Runway beams rest on column heads that never come out at quite the same height. This piece fills the gap, so that the rail seats of neighbouring beams end up flush.

Requirements, from the centre of the joint:
- Below: a column head with four tapped M20 holes at x = ±110, y = ±145. Above: the beam's ground sole, 350 x 370 mm, with the same pattern.
- The gap is about 19 mm; the exact figure is measured at each column during assembly, and the piece is then fitted to it.
- It carries 34 kN and is clamped by the four bolts.
- It must not stick out beyond the sole.
- Indoors, dusty.
- 160 a year.

Since the final thickness is only known on site, the packer starts as 20 mm plate and is ground on both faces, by about 1 mm in all. That makes the ground area the thing to save. A 200 x 220 mm window takes about 42% out of the 310 x 340 mm outline and leaves a frame round the bolts, where the clamping force acts.

About 60,000 mm² remain, so 34 kN presses with only 0.6 MPa, and plain S235 is enough. The outline stays 20 mm inside the sole at the ends and 15 mm at the sides. The 22 mm holes pass the M20 bolts with 2 mm of play, so the beam can still be shifted into line. Outline, window and holes are laser-cut in one go.

The part in CadQuery (millimetres):

```python
"""Packer."""

import cadquery as cq

CORNER = 12  # radius of free plate corners
CLEAR = {4: 4.5, 6: 6.6, 8: 9, 10: 11, 12: 13.5, 16: 17.5, 20: 22, 24: 26}


def grid(a, b, x=0, y=0):
    """The corners of a rectangle a x b about (x, y)."""
    return [(x + i * a / 2, y + j * b / 2) for i in (-1, 1) for j in (-1, 1)]


PACKER, PACKER_FIT = (310, 340, 20), 1  # ground to fit, by about so much, until the seats of both beam halves are flush
PACKER_WINDOW = (200, 220)
HEAD_BOLT, HEAD_BOLTS = (20, 60), grid(220, 290)


def rounded(a, b, height, r=CORNER):
    return cq.Workplane("XY").rect(a, b).extrude(height).edges("|Z").fillet(r)


packer = (
    rounded(*PACKER[:2], PACKER[2] - PACKER_FIT)
    .cut(rounded(*PACKER_WINDOW, PACKER[2], 2 * CORNER))
    .cut(
        cq.Workplane("XY")
        .pushPoints(HEAD_BOLTS)
        .circle(CLEAR[HEAD_BOLT[0]] / 2)
        .extrude(PACKER[2])
    )
)

result = packer
```
